On a tracked mower each track beam is bolted against an upright steel carrier plate. When the track climbs a stump, the beam pushes up, and the bolts alone should not take that. This part gives the beam's top something to bear on.

Datum: sprocket axis for x (rearward), carrier's outer face for y (outward), beam top for z.

- Carrier plate: 12 mm thick, from x −282 to 268 at this height.
- Beam: channel 138 mm wide starting at y = 0, outside bend radius 10 mm.
- Upward load: up to 8.5 kN, the whole machine on one track.
- Keep clear of a tensioner base that ends at x −305, a sliding fork that comes back to x −316, and an idler whose rim begins at x 216.
- Mud, water and stones; 600 a year.

The load wants a long, plain shelf that can be welded to the carrier and lies flat on the beam. A laser-cut strip of 10 mm S235 does it, 462 × 34 mm.

The beam's edge is rounded over its first 10 mm, so a 34 mm shelf leaves 24 mm of flat contact. With all 8.5 kN at the outer edge, the root sees 8,500 × 34 = 289 N·m. Over the full length that is 38 MPa. If only a quarter of the length bears, it is 150 MPa, still below S235's yield.

It runs from x −272 to 190. That keeps it on the carrier plate, 33 mm behind the tensioner base and 26 mm ahead of the idler. The corners have a 2 mm radius. There are no holes: the part is located by laying it on the beam's level and welding it.

CAD program (OpenSCAD, mm):

```openscad
// Carrier ledge. x and z count from the brief's datum; y = 0 is the strip's middle, 17 mm out from the carrier's outer face.

$fn = 96;

LUG_T = 10;
CARRIER_LEDGE = [-272, 190, 34];
CORNER_R = 2;

// A rectangle between these limits, its corners rounded by r.
module window(x0, x1, y0, y1, r) {
    translate([x0 + r, y0 + r])
        offset(r = r)
            square([x1 - x0 - 2 * r, y1 - y0 - 2 * r]);
}

x0 = CARRIER_LEDGE[0];
x1 = CARRIER_LEDGE[1];
wide = CARRIER_LEDGE[2];

linear_extrude(height = LUG_T)
    window(x0, x1, -wide / 2, wide / 2, CORNER_R);
```
